Please design the iron core of a four-pole DC armature turning at 3,000 rpm, 4,000 a year.

From the shaft's axis outward: the shaft has an 18.05 mm knurl, 55 mm long, which must take 1.4 Nm from the core. The magnets' inner faces lie at 39.6 mm radius and are 65 mm long; keep 0.5 to 0.8 mm of air. Each pole sends 1 mWb through the core, over an arc of 70 degrees.

The winding has 21 coils, one for each commutator bar. Every slot takes two coil sides of five turns each, in 1.5 mm enamelled wire, plus insulation and a 0.5 mm closing strip. The wire is laid in from outside by machine.

At 3,000 rpm with four poles the flux in the core alternates at 100 Hz, so solid iron would heat up. I stack 110 laminations of 0.5 mm M400-50A, stamped and interlocked, to 55 mm. Epoxy coating insulates the slots.

An outside diameter of 78 mm leaves 0.6 mm of air. The 21 teeth have parallel sides, 4.2 mm wide, so flux density stays even along them. About four teeth share a pole: 0.001 / (4 x 0.0042 x 0.055) = 1.1 T, safely below saturation.

The slots run from 25 to 36.5 mm radius, with about 56 mm2 each. Ten wires are 17.7 mm2 of copper, so under a third is filled, which leaves room for machine winding. The 2.2 mm mouth lets a 1.5 mm wire through, and the tooth tips beside it hold the closing strip. An 18 mm bore presses onto the knurl.

The part in CadQuery (millimetres):

```python
"""Armature core."""

from math import asin, cos, degrees, radians, sin
import cadquery as cq

CORE_D = 78
CORE_L = 55
CORE_BORE = 18
SLOTS = 21
TOOTH_W = 4.2
SLOT_R = (25, 36.5)
SLOT_MOUTH = 2.2


def polar(r, angle):
    return r * cos(radians(angle)), r * sin(radians(angle))


def slot_half_angle(r):
    """Half the angle that a slot spans at radius r."""
    return 180 / SLOTS - degrees(asin(TOOTH_W / 2 / r))


# One armature slot on +X, between teeth of even width
inner, outer = (slot_half_angle(r) for r in SLOT_R)
slot = (
    cq.Workplane("XY")
    .moveTo(*polar(SLOT_R[0], -inner))
    .lineTo(*polar(SLOT_R[1], -outer))
    .threePointArc((SLOT_R[1], 0), polar(SLOT_R[1], outer))
    .lineTo(*polar(SLOT_R[0], inner))
    .threePointArc((SLOT_R[0], 0), polar(SLOT_R[0], -inner))
    .close()
    .extrude(CORE_L)
    .edges("|Z")
    .fillet(1.2)
)

result = (
    cq.Workplane("XY")
    .circle(CORE_D / 2)
    .circle(CORE_BORE / 2)
    .extrude(CORE_L)
    .polarArray(0, 0, 360, SLOTS)
    .eachpoint(lambda loc: slot.val().moved(loc), combine="cut")
    .polarArray(CORE_D / 2, 0, 360, SLOTS)
    .rect(8, SLOT_MOUTH)
    .cutBlind(CORE_L)
)
```
